- Joins a gearmotor's plastic output shaft to the hub of a small robot's wheel.
- Datum: the shaft's end face, outboard positive.
- Shaft: 5.4 mm round with two flats 3.7 mm apart, standing 9 mm out of the gearbox. Its end has a 1.9 mm hole for a tapping screw.
- Hub: a hexagon socket, 6.85 mm across flats at its mouth and narrowing at 0.5 degrees a side, from +3.5 to +20.6 mm. Its own small ribs grip a 6.7 mm stem.
- A 2.5 mm screw comes through the hub's end and pulls everything onto the shaft.
- Torque 0.078 N m at stall, reversed constantly. The wheel's 9 N acts at +17 mm.
- No play may be felt. 12,000 a year.

Constant reversing on two small flats is the hard part, so I choose PA6, which is tough and moulds to shape along its axis without slides.

The socket is 6.7 mm deep, which leaves 2.3 mm to the gearbox. It is 0.1 mm larger than the shaft, with six ribs that squeeze by 0.04 mm: two on each flat and one on each round side. They ramp up over 1.5 mm, so the shaft starts easily. At stall, opposite ribs 2.4 mm apart carry 78 / 2.4 = 32.5 N.

Outboard, a hexagon stem 6.7 mm across flats tapers at 0.5 degrees to match the hub. Total length is 27.3 mm, so the stem reaches the hub's end wall while the socket floor meets the shaft, and the screw clamps solid material. The 9 mm head leaves about 1.7 mm of wall round the shaft. The bore starts at 2.8 mm and clears the screw.

The model, in build123d:

```python
"""Coupling. A ribbed socket that is pushed onto the TT double-flat shaft, and a hexagon stem for the hub.
z runs outboard from the socket's mouth; the shaft's end face, the brief's datum, is at z = 6.7."""

from math import radians, tan
from build123d import *

track = 178
bracket_x = 44  # the face that the gearmotor lies on
case_w = 19
shaft_d = 5.4
shaft_flats = 3.7
shaft_l = 37
motor_x = bracket_x + case_w / 2
socket_play = 0.1
hub_z1 = 5.6
hub_end_t = 2
lead_in = 0.4
least_draft = 0.5
rib_r, rib_crush, rib_ramp, rib_pitch = 0.5, 0.04, 1.5, 2.4
coupling_d, coupling_head, coupling_l, coupling_af = 9, 10, 27.3, 6.7
coupling_hole = 2.8
coupling_z = hub_z1 - hub_end_t - coupling_l
coupling_socket = motor_x + shaft_l / 2 - track / 2 - coupling_z
UP = (Align.CENTER, Align.CENTER, Align.MIN)


def lean(length, angle):
    return length * tan(radians(angle))


def flatted(diameter, flats):
    """A circle with two flats across y."""
    with BuildSketch() as section:
        Circle(diameter / 2)
        Rectangle(diameter + 1, flats, mode=Mode.INTERSECT)
    return section.sketch


def turned(*points):
    """A solid of revolution about z, from (radius, z) points."""
    with BuildPart() as solid:
        with BuildSketch(Plane.XZ):
            Polygon(*points, align=None)
        revolve(axis=Axis.Z)
    return solid.part


def crush_rib(length):
    """A round rib along z. Its point lies in the socket's wall, so it rises as a ramp."""
    return turned((0, 0), (rib_r, rib_ramp), (rib_r, length), (0, length))


with BuildPart() as coupling:
    Cone(coupling_d / 2 - lean(coupling_head, least_draft), coupling_d / 2, coupling_head, align=UP)
    with BuildSketch(Plane.XY.offset(coupling_head)):
        RegularPolygon(coupling_af / 2, 6, major_radius=False)
    extrude(amount=coupling_l - coupling_head, taper=least_draft)
    chamfer(coupling.edges().group_by(Axis.Z)[-1], lead_in)
    extrude(flatted(shaft_d + socket_play, shaft_flats + socket_play), amount=coupling_socket, mode=Mode.SUBTRACT)
    chamfer(coupling.edges().group_by(Axis.Z)[0], lead_in)
    sunk = 2 * (rib_r - rib_crush)
    with GridLocations(rib_pitch, shaft_flats + sunk, 2, 2):
        add(crush_rib(coupling_socket))
    with GridLocations(shaft_d + sunk, 0, 2, 1):
        add(crush_rib(coupling_socket))
    with Locations((0, 0, coupling_socket)):
        bore_l = coupling_l - coupling_socket
        Cone(coupling_hole / 2, coupling_hole / 2 + lean(bore_l, least_draft), bore_l, align=UP, mode=Mode.SUBTRACT)

result = coupling.part
```
